Clean air for two shaft seals has to be split after a valve. One supply comes in, and three devices are fed: two flow valves and a pressure switch.

Everything mounts on an upright plate with two M4 threads, 28 mm apart on a level line; take their midpoint on the plate's face as the datum, with y out from the plate, z up and x level (right-handed). M4 × 30 cap screws are in stock there, and the threads are 7.9 mm deep. The supply fitting comes from −x. The three devices stand upright on top, each 22 mm in diameter and at least 5 mm from its neighbour. All four connections are G1/8 with at most 6 mm of thread.

Normal pressure is 1.5 bar, 6 bar if the regulator fails, and total flow is 12 l/min. The place is inside a cabinet that may be damp. We make 30 machines a year, with one of these in each.

One drilled block replaces a row of tees and is its own bracket. I saw it from 6061 flat bar, 96 × 40 × 25 mm. The 25 mm depth lets the M4 × 30 screws enter the plate by 5 mm.

A gallery of 8 mm bore runs in from the −x end, 80 mm deep and 10 mm below the middle. It is blind, so no plug is needed. At 12 l/min of free air the speed is 0.0002/0.00005 = 4 m/s, so little pressure is lost. Three 5 mm branches drop into it from the top, at −28, 0 and +28 mm. That pitch leaves 6 mm between the 22 mm devices.

The two 4.5 mm screw holes pass between the branches and above the gallery, with 3.7 mm of metal to the gallery. All ports are tapped G1/8, 10 mm deep. Drilling from three sides finishes the shape; the block is then tumbled and anodised.

The part in OpenSCAD (millimetres):

```openscad
// Air manifold. One gallery feeds the pressure switch and a flow valve for each seal.

$fn = 96;
eps = 0.01;

G18 = 9.73;
G18_PITCH = 0.907;
G18_DEPTH = 10;
G18_TAP_DRILL = 8.8;
AIR_HOLES = 28;
MANIFOLD_PORTS = [-28, 0, 28];
MANIFOLD_L = 96;
MANIFOLD_H = 40;
MANIFOLD_T = 25;
GALLERY_D = 8;
GALLERY_L = 80;
GALLERY_Z = -10;
BRANCH_D = 5;

// Rotations that point a drill along +x, +y and -z
REAR = [0, 90, 0];
FAR = [-90, 0, 0];
DOWN = [180, 0, 0];

MANIFOLD_INLET = [-MANIFOLD_L / 2, MANIFOLD_T / 2, GALLERY_Z];
MANIFOLD_OUTLETS = [for (x = MANIFOLD_PORTS) [x, MANIFOLD_T / 2, MANIFOLD_H / 2]];

module drill(d, depth) {
    translate([0, 0, -eps])
        cylinder(d = d, h = depth + eps);
}

// A blind G1/8 thread, and its core hole two pitches deeper.
module g18_port() {
    drill(G18, G18_DEPTH);
    drill(G18_TAP_DRILL, G18_DEPTH + 2 * G18_PITCH);
}

module valve_body(w, h) {
    difference() {
        translate([-w / 2, 0, -h / 2])
            cube([w, MANIFOLD_T, h]);
        for (k = [-1, 1])
            translate([k * AIR_HOLES / 2, 0, 0])
                rotate(FAR)
                    drill(4.5, MANIFOLD_T + eps);
    }
}

difference() {
    valve_body(MANIFOLD_L, MANIFOLD_H);

    translate(MANIFOLD_INLET)
        rotate(REAR) {
            drill(GALLERY_D, GALLERY_L);
            g18_port();
        }

    for (p = MANIFOLD_OUTLETS)
        translate(p)
            rotate(DOWN) {
                drill(BRANCH_D, MANIFOLD_H / 2 - GALLERY_Z);
                g18_port();
            }
}
```
